Each long side of a linear module's body needs a cover over its upstand, 2,400 a year in all. Measured from the body's underside and centre line, the upstand's outer face is 65.5 mm out and its top 40 mm high. Seen from outside, each upstand has two M3 threads 35.5 mm up, 240 mm to the left of the middle and 249 mm to the right. The body is 585 mm long and may not exceed 67.5 mm from the centre line, screw heads included. Below 10.5 mm the base itself forms the outside. The carriage's wings pass overhead with their underside at 49 mm. Only handling loads it.

Only 2 mm lies between the upstand and the body's limit, so the cover is a 2 mm wall that lies flat on the upstand. A constant section 585 mm long suits an extrusion in 6063-T6, sawn, drilled and anodised. The same piece, turned end for end, fits the other side.

The top leans inward from 45 mm and ends at 48 mm, 1 mm under the passing wings. A rib 3 mm deep stiffens the free edge just above the upstand. A shallow V line, 0.2 mm deep, runs at 35.5 mm and guides the drill. The two 3.4 mm holes are countersunk for small 4.5 mm heads, which lie flush within the width. A 0.5 mm chamfer along the bottom edge marks the seam with the base.

The model, in build123d:

```python
"""Side cover."""

from build123d import *

HIGH = (Align.CENTER, Align.CENTER, Align.MAX)
CLEAR = {3: 3.4, 4: 4.5, 5: 5.5}
LEAD_IN = 0.5
HALF_W = 67.5
WALL_Z = 45
SEAM_Z = 10.5
BASE_L = 585
UPSTAND_Y = 61.5
UPSTAND_Z = 40
SIDE_T, SIDE_TOP = 2, (65.2, 48)
SIDE_LINE_Z, SIDE_LINE_DEEP = 35.5, 0.2
SIDE_SCREW_XS = (-240, 249)  # from the cover's middle
SIDE_HEAD_D = 4.5


def rounded_outline(corners):
    """A sketch through corners (u, v) or (u, v, radius)."""
    with BuildSketch() as sketch:
        with BuildLine():
            Polyline(*[c[:2] for c in corners], close=True)
        make_face()
        for u, v, radius in [c for c in corners if len(c) == 3]:
            fillet(sketch.vertices().sort_by_distance((u, v, 0))[0], radius)
    return sketch.sketch


def facing(spot, out):
    """A place whose z axis points along out."""
    return Plane(origin=spot, x_dir=(0, 1, 0) if out[0] else (1, 0, 0), z_dir=out).location


def bore(spots, out, d, depth, lead_in=0):
    """Flat-bottomed holes into a face that looks along out."""
    with Locations(*[facing(spot, out) for spot in spots]):
        Cylinder(d / 2, depth, align=HIGH, mode=Mode.SUBTRACT)
        if lead_in:
            Cone(d / 2, d / 2 + lead_in, lead_in, align=HIGH, mode=Mode.SUBTRACT)


def side_cover_section():
    """The near side cover: a bevelled top, a stiffening rib, a drill line, and a chamfer at the seam."""
    inner, (top_y, top_z), line = HALF_W - SIDE_T, SIDE_TOP, SIDE_LINE_DEEP
    corners = [(inner, SEAM_Z), (HALF_W - LEAD_IN, SEAM_Z), (HALF_W, SEAM_Z + LEAD_IN),
               (HALF_W, SIDE_LINE_Z - line), (HALF_W - line, SIDE_LINE_Z), (HALF_W, SIDE_LINE_Z + line),
               (HALF_W, WALL_Z, 1), (top_y, top_z, 0.4), (top_y - 1.6, top_z - 1.2, 0.4), (inner, WALL_Z - 0.7),
               (inner, UPSTAND_Z + 2.3), (UPSTAND_Y + 1, UPSTAND_Z + 2.3, 0.5), (UPSTAND_Y + 1, UPSTAND_Z + 0.5, 0.5), (inner, UPSTAND_Z + 0.5)]
    return rounded_outline([(-y, *rest) for y, *rest in reversed(corners)])


with BuildPart() as cover:
    with BuildSketch(Plane.YZ):
        add(side_cover_section())
    extrude(amount=BASE_L / 2, both=True)
    bore([(x, -HALF_W, SIDE_LINE_Z) for x in SIDE_SCREW_XS], (0, -1, 0), CLEAR[3], SIDE_T, (SIDE_HEAD_D - CLEAR[3]) / 2)

result = cover.part
```
